To read a robot joint's output angle, a magnetic ring of 34.5 × 21.5 × 1 mm must be fixed to the cable tube, which turns with the output at 30 rpm. We need the piece between them.

Heights are from the joint's rear face, forward. The tube is ground to Ø19.995. The ring's forward face belongs at 14.0 and is set there against a gauge during assembly, then locked. Neighbours: a 27 mm bearing up to 4.6; a fixed plate with a Ø37.2 bore from 11.7 to 14.9; a circuit board with a Ø24.8 bore from 9.7 to 11.3, slid on from the rear afterwards; another with a Ø28 bore from 4.5 to 5.7. The housing wall ends at 7.8, so a key can come in from the side only behind that. Nothing but the ring's own inertia loads it. 1,500 pieces a year.

Setting to a gauge calls for a sliding fit and a lock that does not move the part along the tube. The Ø20 bore slides, and two M2 × 2 set screws, 90° apart, lock it. They sit at height 6.6, which is 1.2 mm behind the end of the housing, so a key reaches them from the side.

The sleeve is Ø23.4. Its 1.7 mm wall takes the screw threads, and the screws stand out to 12.0 mm radius, still inside the 12.4 mm of the board that is slid over later. It starts at 5.1, 0.5 mm from the bearing.

At the front a Ø36.2 flange clears the fixed plate by 0.5 mm. The ring is bonded in a recess 0.5 mm deep and stands 0.5 mm proud; 0.8 mm of metal backs it. The part is turned from 6061-T6 bar, parted off, recessed, then cross-drilled and tapped.

CAD program (CadQuery, mm):

```python
"""Code hub. Built with z = 0 at its rear end, which is at height 5.1 in the joint; z points forward."""

import cadquery as cq

BOND = 0.04
TUBE_BEARING = (20, 27, 4)
TUBE_D = TUBE_BEARING[0]
CODE_RING, CODE_HUB_D, CODE_HUB_T, CODE_RIM = (21.5, 34.5, 1), 36.2, 0.8, 0.5
Z_OUTPUT_RING = 13
Z_CODE_HUB = 5.1
CODE_SLEEVE_D = 23.4
Z_SET_SCREW, SET_SCREW_ANGLES, SET_SCREW_L = 6.6, (0, 90), 2

# Radii and heights of the half section
bore_r, sleeve_r, hub_r = TUBE_D / 2, CODE_SLEEVE_D / 2, CODE_HUB_D / 2
seat_r = (CODE_RING[1] + BOND) / 2
z_seat = Z_OUTPUT_RING - Z_CODE_HUB
z_flange = z_seat - CODE_HUB_T
z_rim = z_seat + CODE_RIM

CODE_HUB = [
    (bore_r, 0.2), (bore_r + 0.2, 0),
    (sleeve_r - 0.2, 0), (sleeve_r, 0.2),
    (sleeve_r, z_flange),
    (hub_r - 0.2, z_flange), (hub_r, z_flange + 0.2),
    (hub_r, z_rim - 0.2), (hub_r - 0.2, z_rim),
    (seat_r, z_rim),
    (seat_r, z_seat),
    (bore_r + 0.3, z_seat), (bore_r, z_seat - 0.3),
]

part = cq.Workplane("XZ").polyline(CODE_HUB).close().revolve(360, (0, 0), (0, 1))

# Set screw holes through the sleeve wall
screw_hole = (
    cq.Workplane("YZ", origin=(TUBE_D / 2 - 1.5 * SET_SCREW_L, 0, Z_SET_SCREW - Z_CODE_HUB))
    .circle(2 / 2)
    .extrude(3 * SET_SCREW_L)
)
for angle in SET_SCREW_ANGLES:
    part = part.cut(screw_hole.rotate((0, 0, 0), (0, 0, 1), angle))

result = part
```
